The upper arm of a dosing robot is a 6061 tube, Ø68 × 3. At each end it joins an upright aluminium housing that holds a joint. Design the piece between tube and housing; two per robot, 240 a year.

Measure along the arm from the joint's upright axis. The housing is a cylinder, Ø93 outside and Ø86 inside. A round seat for your piece will be bored into its side, to suit, as far as 28 mm from the axis. Inside, a floor lies 37 mm below the arm's centre line, and the seat must not cut it. The tube begins at 58 mm and has M3 threads at 70, top and bottom.

Worst load, from a hand leaning on the robot: 60 N m of bending where the tube begins, and 30 N m of twist. Cables pass through the middle. The arm works over open acid.

The housing is aluminium and has only a 3.5 mm wall, so a weld is the natural joint on that side. The tube joins later, when the housing is finished and coated, so it is bonded and screwed. The socket is therefore weldable 6061-T6, turned from thick tube and coated after welding.

Its neck is Ø72, which clears the floor 37 mm below the axis, and reaches in to 28 mm. From 52 to 56 mm it widens to Ø80; the space before that leaves room for the weld.

The tube slides into a 68.1 mm bore, 24 mm deep, up to a shoulder at 58. The 0.1 mm of play is for retaining compound. Bending presses on the bore with 6 × 60,000 / (68 × 24²) = 9 MPa at most. Two countersunk M3 screws fix the angle while the bond cures.

Behind the shoulder the bore is 62 mm, like the tube's, so cables meet no step.

CAD program (FreeCAD, mm):

```python
"""Arm socket. Along z from the joint's axis; TIG-welded into its housing."""

import FreeCAD as App
import Part
from FreeCAD import Vector

CLEAR = {2.5: 2.9, 3: 3.4, 4: 4.5, 5: 5.5, 6: 6.6}
SUNK_HEAD = 2.24  # ISO 10642 head, in diameters
ARM_D = 68
NECK_D = 72
SOCKET_D = 80
SOCKET_COLLAR = 56
SOCKET_END = 82
SOCKET_SEAT = 28
TUBE_SEAT = 58
TUBE_SCREW = 70
ARM_WALL = 3


def radial(r, z, *angles):
    outward = App.Placement(Vector(r, 0, z), App.Rotation(Vector(0, 1, 0), 90))
    return [App.Placement(Vector(0, 0, 0), App.Rotation(Vector(0, 0, 1), a)) * outward for a in angles]


def turned(*points):
    """Revolves the outline (diameter, z) about Z."""
    outline = [Vector(d / 2, 0, z) for d, z in points]
    section = Part.Face(Part.makePolygon(outline + outline[:1]))
    return section.revolve(Vector(0, 0, 0), Vector(0, 0, 1), 360)


def hole(shape, places, *steps):
    """Cuts a hole of (diameter, depth) steps into the face at each place."""
    cutter = turned((0, 0), (0, -steps[-1][1]), *[(d, -depth) for d, depth in reversed(steps)])
    return shape.cut([cutter.transformed(p.toMatrix()) for p in places])


def countersink(shape, places, m, depth):
    return hole(shape, places, (SUNK_HEAD * m, 0), (CLEAR[m], (SUNK_HEAD * m - CLEAR[m]) / 2), (CLEAR[m], depth))


part = turned((ARM_D - 2 * ARM_WALL, SOCKET_SEAT), (NECK_D - 1, SOCKET_SEAT), (NECK_D, SOCKET_SEAT + 0.5), (NECK_D, SOCKET_COLLAR - 4), (SOCKET_D, SOCKET_COLLAR), (SOCKET_D, SOCKET_END),
              (ARM_D + 1.1, SOCKET_END), (ARM_D + 0.1, SOCKET_END - 0.5), (ARM_D + 0.1, TUBE_SEAT), (ARM_D - 2 * ARM_WALL, TUBE_SEAT))
rim = [e for e in part.Edges
       if isinstance(e.Curve, Part.Circle)
       and abs(e.Curve.Radius - SOCKET_D / 2) < 0.001
       and abs(e.Curve.Center.z - SOCKET_END) < 0.001]
part = part.makeFillet(2, rim)
part = countersink(part, radial(SOCKET_D / 2, TUBE_SCREW, 0, 180), 3, 8)

result = part
Part.show(result)
```
